- Job: give a small zinc gripper housing a durable screw point, and locate it on a robot plate. The screw must pull the housing, not this part, onto the plate.
- Datum: plate surface z = 0, screw axis vertical.
- From below: an M3 screw, up to 1.2 N m (about 2,000 N), and a centring sleeve 5 h7 x 2.4 mm, half of it above the plate.
- Two housing halves close round the part. They have round seats 6.98 mm across, from z = 0 to 2.6 and from 4.4 to 6.0.
- Between the seats is a rib with an opening 5.3 mm across, narrowed by two flats 4.3 mm apart.
- The part must not turn with the screw.
- Indoor use, repeated mounting; 12,000 a year.

A threaded spool does all of this. It is turned from stainless 303, which cuts freely and takes repeated screwing better than zinc. Foot, outside, sleeve seat and thread are cut in one chucking, so they run true.

The 7 mm collar lies on the rib, at z = 4.4. The spool is 5.8 mm tall and its foot hangs 0.1 mm clear of the plate, so the screw's pull goes through the collar into the housing. The collar bears on about 15 mm² of rib, 130 MPa at full torque.

The waist is 5.2 mm across with two milled flats 4.2 mm apart, which lock against the rib's flats. Round the M3 hole it keeps 12 mm² of steel, so 2,000 N gives about 165 MPa.

The sleeve's seat is 5 mm H8 and 1.2 mm deep. The outside is 0.02 mm larger than the housing's seats, so the closed halves grip it without play.

CAD program (build123d, mm):

```python
"""Mounting bush. A threaded spool that stands on z = 0, here 0.1 above the plate, with the centring sleeve's seat below and a countersunk mouth above."""

from build123d import *

BUSH_D = 7
BUSH_H = 5.8
BUSH_CHAMFER = 0.15
BUSH_LIFT = 0.1  # its foot stays clear of the plate
WAIST_D, WAIST_AF, WAIST_H = 5.2, 4.2, 2  # its flats take the screw's torque
RIB_Z = 2.6
RIB_H = 1.8
WAIST_Z = RIB_Z + RIB_H - WAIST_H - BUSH_LIFT
BUSH_THREAD = 3
SLEEVE_D, SLEEVE_DEPTH = 5, 1.2  # H8 for a centring sleeve ZBH-5, 5 h7 x 2.4; its floor is 1.3 over the plate
UP = (Align.CENTER, Align.CENTER, Align.MIN)

with BuildPart() as bush:
    Cylinder(BUSH_D / 2, BUSH_H, align=UP)
    with BuildSketch(Plane.XY.offset(WAIST_Z)):
        Circle(BUSH_D)
        Circle(WAIST_D / 2, mode=Mode.SUBTRACT)
        with GridLocations(0, WAIST_AF + 1, 1, 2):
            Rectangle(BUSH_D, 1)
    extrude(amount=WAIST_H, mode=Mode.SUBTRACT)
    with Locations((0, 0, BUSH_H)):
        CounterSinkHole(BUSH_THREAD / 2, WAIST_D / 2, counter_sink_angle=90)
    Cylinder(SLEEVE_D / 2, SLEEVE_DEPTH, align=UP, mode=Mode.SUBTRACT)
    rims = bush.edges().filter_by(GeomType.CIRCLE)
    chamfer([e for e in rims if e.radius > BUSH_D / 2 - 0.1 or e.arc_center.Z < 0.1], BUSH_CHAMFER)

result = bush.part
```
